Fingers must be kept out of the belt drive from below in the head of a glue dispenser, while a slide and its tool arm pass down through the opening. Take y forward from the rear face of the head's back plate and x from the head's centre line. The slide is 66 mm wide from y 25 to 42.5, the arm 36 mm wide up to y 57, and both move 100 mm vertically. From 10 mm above its lower end upward, the slide's rear is recessed to y 33.5 between x 1 and 33, to clear the belt; with the slide up, that lower end stands 1 mm below the floor. The 10 mm back plate has M3 threads in its lower edge at x ±40, y 5. The cover's sides are at x ±49.8, and its front lip ends at y 69. A 4 mm key must reach the belt's tensioning screw from below at x 20, y 18.5. Only a pushing finger loads it; 300 are needed a year.

A flat plate closes the head, with one opening shaped to what moves through it. I laser cut it from 2 mm DC01 and powder coat it. At 98.6 x 68.5 mm it clears the cover by 0.5 mm at the sides and front.

The opening follows the slide and arm with a 1.5 mm gap: 69 mm wide round the slide, then stepping in to 39 mm round the arm. A plain rectangle would leave a hole of about 16.5 x 16 mm on each side of the arm, large enough for a fingertip.

Behind the slide, the opening's rear edge comes forward from y 23.5 to y 32 between x 2.5 and 34.5, so that the gap is 1.5 mm in the slide's recess too. With a straight edge, a slide more than 9 mm down would leave a hole of 33.5 x 10 mm there; the belt turns about 30 mm above it, and the recess's lower end could shear a finger against the floor as the slide rises.

This asks a change of the slide's designer: the recess must run out through the slide's lower end, at the same width and depth, by cutting away the last 10 mm. Left solid, that end would strike the floor 9 mm before the slide is up, so the floor must only be fitted with the changed slide.

Strips of 14.8 mm beside the slide and 10 mm in front keep the frame stiff. Two 3.4 mm holes take the M3 screws. A 5.5 mm hole lets the key through, so the belt can be tightened with the floor in place.

The part in FreeCAD (millimetres):

```python
"""Head floor. x runs from the head's centre line; y runs to the rear, with the back plate's rear face at y 434; the floor's underside is at z 0."""

import FreeCAD as App
import Part
from FreeCAD import Vector

CLEAR = {3: 3.4, 4: 4.5, 5: 5.5, 6: 6.6, 8: 9}  # clearance holes
CORNER = 2
RELIEF = 0.5
COVER_T = 1.2
FRAME_T = 2
PLATE_T = 10  # bed and Z back plate
RAIL_TOP = 16  # miniature profile rails
BELT_W = 18.5
SHOULDER_H = 1
BACK_Y, Z_BELT_X = 434, 20
Z_SEAT = PLATE_T - SHOULDER_H
HEAD_W = 102
HEAD_Y = 355
HEAD_LIP = 10
REGISTER = 1.5
BACK_V = HEAD_W / 2 - COVER_T
FLOOR_GAP, FLOOR_SCREWS = 1.5, 80  # round the slide in the head's floor
SLIDE_W = 66
SLIDE_T = 16
SLIDE_RELIEF_X, SLIDE_RELIEF_Y = 1, 33.5  # inner side of the slide's recess for the belt, and its depth from the back plate's rear face; it must be made to run out through the slide's lower end
ARM_W = 36
ARM_T = 16
SLIDE_Y = BACK_Y - Z_SEAT - RAIL_TOP  # its rear face
SLIDE_FRONT = Z_SEAT + RAIL_TOP + SLIDE_T + REGISTER
ARM_Y = SLIDE_Y - SLIDE_T - ARM_T / 2


def round_corners(prism, radius):
    """The prism with its upright edges rounded."""
    return prism.makeFillet(radius, [e for e in prism.Edges if e.BoundBox.ZLength > FRAME_T / 2])


def hole(x, y, diameter):
    return Part.makeCylinder(diameter / 2, FRAME_T + 2, Vector(x, y, -1))


wide, narrow = SLIDE_W / 2 + FLOOR_GAP, ARM_W / 2 + FLOOR_GAP
rear, step, front = SLIDE_Y + FLOOR_GAP, BACK_Y - SLIDE_FRONT - FLOOR_GAP, ARM_Y - ARM_T / 2 - FLOOR_GAP
side, edge = SLIDE_RELIEF_X + FLOOR_GAP, BACK_Y - SLIDE_RELIEF_Y + FLOOR_GAP
half = [(narrow, front), (narrow, step), (wide, step)]
back = [(wide, edge), (side, edge), (side, rear), (-wide, rear)]  # the floor reaches into the slide's recess, to keep fingers out
corners = half + back + [(-x, y) for x, y in half[::-1]]

floor_front = HEAD_Y + HEAD_LIP + RELIEF
floor_w = 2 * (BACK_V - RELIEF)
floor = round_corners(Part.makeBox(floor_w, BACK_Y - floor_front, FRAME_T, Vector(-floor_w / 2, floor_front, 0)), CORNER)

wire = Part.makePolygon([Vector(x, y, 0) for x, y in corners + corners[:1]])
opening = round_corners(Part.Face(wire).extrude(Vector(0, 0, FRAME_T)), RELIEF)

holes = [hole(x, BACK_Y - PLATE_T / 2, CLEAR[3]) for x in (-FLOOR_SCREWS / 2, FLOOR_SCREWS / 2)]
holes.append(hole(Z_BELT_X, BACK_Y - BELT_W, CLEAR[5]))  # a key reaches the jack screw

result = floor.cut([opening] + holes)
Part.show(result)
```
